- Closes one end of a half-round air tank on an aluminium heat exchanger. Three tanks need two each.
- The tank is an aluminium half tube, 40 mm outer and 36 mm inner radius, with its open side against a flat aluminium wall. The cap must close the tank's end and meet that wall.
- Pressure inside: 14 bar, tested at 21 bar. The joint must be airtight along the curve and along the wall.
- Foam insulation leaves 9 mm beyond the tank's end, weld bead included.
- Moist air inside, from a few degrees to 80 °C.
- Quantity: 7200 a year.

The cap is a flat half disc of 40 mm radius, flush with the outside of the tank, so one seam can follow the curve and another the straight edge. It is laser cut from 5052, which welds well, and tumbled. A dished cap would be lighter but would need a tool.

Being flat, it bends under pressure, and this sets the thickness. I take the worse case of a full disc of 36 mm radius held at its rim: 0.75 × 1.4 × (36 / 6)² = 38 MPa with 6 mm plate. Beside a weld, 5052 falls back to its soft state and yields near 90 MPa. With 4 mm plate the same sum gives 85 MPa, which leaves nothing for the test at 21 bar.

6 mm also leaves 3 mm of the room under the insulation for the weld bead. The piece has no holes and no handed side, so one cutting file serves all six places.

The model, in OpenSCAD:

```openscad
// Tank cap.

$fn = 192;

WET_LAYERS = 5;
WET_GAP = 8;
COLD_GAP = 5;
PARTING = 1;
CAP_SHEET = 6;
LAYER_PITCH = WET_GAP + COLD_GAP + 2 * PARTING;
CORE_DEPTH = (WET_LAYERS - 1) * LAYER_PITCH + WET_GAP + 2 * CAP_SHEET;
TANK_R = CORE_DEPTH / 2;
TANK_CAP = 6;
eps = 0.01;

module half_disc(r) {
    difference() {
        circle(r);
        translate([-r - eps, -r - eps])
            square([r + eps, 2 * (r + eps)]);
    }
}

linear_extrude(height = TANK_CAP)
    half_disc(TANK_R);
```
